An adjusting screw in a pneumatic cylinder must never be wound right out while the cylinder is under air. This part stops it.

1. It sits in a 9 H7 hole, 5 mm deep, in an aluminium A380 cap. It may not stand above the cap's face, which is the datum.
2. Below it is the screw's 7.4 mm head. The top of the head tapers at 12° a side to 6.6 mm.
3. The fully open screw must stop with its top 3.6 mm below the face.
4. A 2 mm hexagon key must reach the screw, and its end should be easy to find.
5. If a fitter forces the open screw against the stop, push and twist together reach 710 N.
6. It must hold from -20 to +80 °C, and nothing may need tightening.

Yearly need: 40,000.

With a plain hole and no thread to work with, a press fit is the simplest hold. The ring is turned from stainless 303, which resists corrosion on a face that stays exposed.

Its outside is 9.045 mm, with a tolerance of 0 to +0.015 mm. In the H7 hole that gives 0.030 to 0.060 mm of interference. I estimate at least 1.0 kN of hold at 80 °C, against 710 N; push-out tests must confirm it. A 0.5 mm lead-in starts it straight.

The 6 mm bore passes the key but not the screw's 6.6 mm top. Inside, a 12° cone opens to 7.2 mm at the lower face. The screw meets it 0.3 / tan 12° = 1.4 mm up, which is 3.6 mm below the cap's face. The matching cones brake the screw as it wedges, so it can't easily jack the ring out. A countersink at the top guides the key.

The part in FreeCAD (millimetres):

```python
"""Needle retainer."""

import math
import FreeCAD as App
import Part
from FreeCAD import Vector

LEAD = 0.5  # depth of the countersink that guides the key
RETAINER_D, RETAINER_BORE = 9, 6
RETAINER_L, RETAINER_PRESS, RETAINER_LEAD = 5, 0.045, (0.5, 0.15)
STOP_CONE = 12
STOP_MOUTH_D = 7.2


def slope(degrees):
    return math.tan(math.radians(degrees))


def half_section(points):
    """The outline (radius, z) of a round piece, to be revolved about Z."""
    corners = [Vector(r, 0, z) for r, z in points]
    return Part.Face(Part.makePolygon(corners + corners[:1]))


STOP_SEAT_L = (STOP_MOUTH_D - RETAINER_BORE) / 2 / slope(STOP_CONE)

r, (along, across) = (RETAINER_D + RETAINER_PRESS) / 2, RETAINER_LEAD
retainer = half_section([
    (RETAINER_BORE / 2 + LEAD, 0),
    (r, 0),
    (r, along - RETAINER_L),
    (r - across, -RETAINER_L),
    (STOP_MOUTH_D / 2, -RETAINER_L),
    (RETAINER_BORE / 2, STOP_SEAT_L - RETAINER_L),
    (RETAINER_BORE / 2, -LEAD),
]).revolve(Vector(0, 0, 0), Vector(0, 0, 1), 360)

result = retainer
Part.show(result)
```
